We need a stop ring for the outside of a bracelet clasp. The clasp is a 2.8 mm tube bent to a 6.1 mm centre-line radius. A chain loop with a 3.4 mm hole slides along it and must never get past your ring, even with 35 N on the chain.

There are three per clasp, so 6,000 a year. The tightest place has a slot in the tube's outer face that begins 0.77 mm from the ring's mid-plane. The clasp may be 5 mm thick at most.

The tube is work-hardened and has to stay that way. The ring shows, rubs on skin and cuffs, and gets wet daily. It should look like polished silver without costing as much, and contain no nickel.

This is a small round bead with a hole, so it is turned, drilled and parted from brass C260 rod, then silver plated with the clasp.

The outside is 4.2 mm, which is 0.8 mm more than the loop's hole and still inside the 5 mm thickness. The width is 1.4 mm, so each face stands 0.7 mm from the mid-plane and stops short of the slot.

The bore is 2.9 mm, 0.05 mm clear of the tube all round. Over 1.4 mm the tube's curve uses up 0.7² / (2 × 4.7) = 0.05 mm on the inside of the bend, which is all of the gap there. The ring still slides on, because it can sit about 0.03 mm towards the clasp's centre. That leaves about 0.02 mm at the tightest points, inside and outside, and solder fills the rest. Tin-silver solder melts low enough to leave the tube hard. The joint covers π × 2.8 × 1.4 = 12 mm², so 35 N is only about 3 MPa.

Each end has a flat land 0.2 mm wide round the bore. From there the outside is one arc, with no corner at full diameter to catch a cuff.

CAD program (OpenSCAD, mm):

```openscad
// Collar.

$fn = 96;

TUBE_D = 2.8;
SOLDER_GAP = 0.05;
COLLAR_D = 4.2;
COLLAR_W = 1.4;
COLLAR_LAND = 0.2;
COLLAR_BORE = TUBE_D + 2 * SOLDER_GAP;

bore = COLLAR_BORE / 2;
land = COLLAR_BORE / 2 + COLLAR_LAND;
half = COLLAR_W / 2;

// crowned outside: an arc from land to land, through COLLAR_D at mid-width
crown = COLLAR_D / 2 - land;
crown_r = (half * half + crown * crown) / (2 * crown);
crown_x = COLLAR_D / 2 - crown_r;
crown_a = atan2(half, land - crown_x);
crown_steps = 32;

module collar() {
    rotate_extrude()
        polygon(concat(
            [[bore, -half]],
            [for (i = [0 : crown_steps])
                let (a = crown_a * (2 * i / crown_steps - 1))
                [crown_x + crown_r * cos(a), crown_r * sin(a)]],
            [[bore, half]]
        ));
}

collar();
```
